Two filler wires must arrive at a laser's focus, and their adjustable guide needs an arm down from the welding head. Datum: the middle of the robot's tool face; x ahead, y left, z up, in mm.

The head's left face is y=81 and ends below at z=-99. It has M4 threads at (133, -54) and (161, -79) in x, z. Between them, at (148, -66), is a flush 22 plug that may be covered. A water plug at (118, -50) must stay free. Below the head a lens block reaches out to y=79.

The wire guide bolts on from the left with one M5 screw at (137, -240), against a face at y=89. The conduits drag on it with up to 10 N in any direction, and it should give less than 0.4. Hot, with spatter. 300 a year.

The head's face is at y = 81 and the guide wants a face at y = 89, so a flat plate 8 mm thick fills the gap exactly and needs no bend or spacer. It is laser-cut from 5052 aluminium, light enough for the end of an arm.

The leg is 18 mm wide. The worst drag is across its thickness: 10 N at 161 mm below the lower screw gives 10 × 161³ / (3 × 70,000 × 768) = 0.26 mm, at about 8 MPa. Sideways it is several times stiffer.

At the top the plate widens to 38 mm to reach both M4 screws, which sit diagonally on either side of the 22 mm plug. Its rear edge is at x = 128, so the water plug stays open. A 20 mm radius eases the change from head to leg. The M5 thread is cut straight through the 8 mm plate, so the guide needs no nut on the nozzle's side.

CAD program (OpenSCAD, mm):

```openscad
// Guide arm.

$fn = 96;

CLEARANCE = 4.5;  // M4
TAPPED = 5;       // M5

BODY_Y = [-26, 81];
GUIDE_T = 8;
// Corners (x, z, radius), counterclockwise
GUIDE_ARM = [[128, -250, 8], [146, -250, 8], [146, -110, 20], [166, -84, 5], [166, -48, 5], [128, -48, 5]];
GUIDE_BOLTS = [for (p = [[0, -54], [28, -79]]) [133 + p[0], p[1]]];
GUIDE = [137, -240];

function unit(v) = v / norm(v);
function xy(corner) = [corner[0], corner[1]];

// Points of the arc of radius r that rounds the corner p between before and after.
function arc(before, p, after, r) =
    let (
        a = unit(before - p),
        b = unit(after - p),
        half = acos(a * b) / 2,
        centre = p + unit(a + b) * r / sin(half),
        start = p + a * r / tan(half) - centre,
        from = atan2(start[1], start[0]),
        turn = sign(cross(p - before, after - p)) * (180 - 2 * half),
        steps = ceil($fn / 4)
    )
    [for (i = [0 : steps]) centre + r * [cos(from + turn * i / steps), sin(from + turn * i / steps)]];

// An outline through corners (x, y, radius).
module outline(corners) {
    n = len(corners);
    polygon([
        for (i = [0 : n - 1])
            each arc(xy(corners[(i + n - 1) % n]), xy(corners[i]), xy(corners[(i + 1) % n]), corners[i][2])
    ]);
}

// Extrudes an outline in x and z, from y0 to y1.
module slab(y0, y1) {
    translate([0, y1, 0])
        rotate([90, 0, 0])
            linear_extrude(y1 - y0)
                children();
}

slab(BODY_Y[1], BODY_Y[1] + GUIDE_T)
    difference() {
        outline(GUIDE_ARM);

        // Clearance holes
        for (p = GUIDE_BOLTS)
            translate(p)
                circle(d = CLEARANCE);

        // Tapped hole, through the arm
        translate(GUIDE)
            circle(d = TAPPED);
    }
```
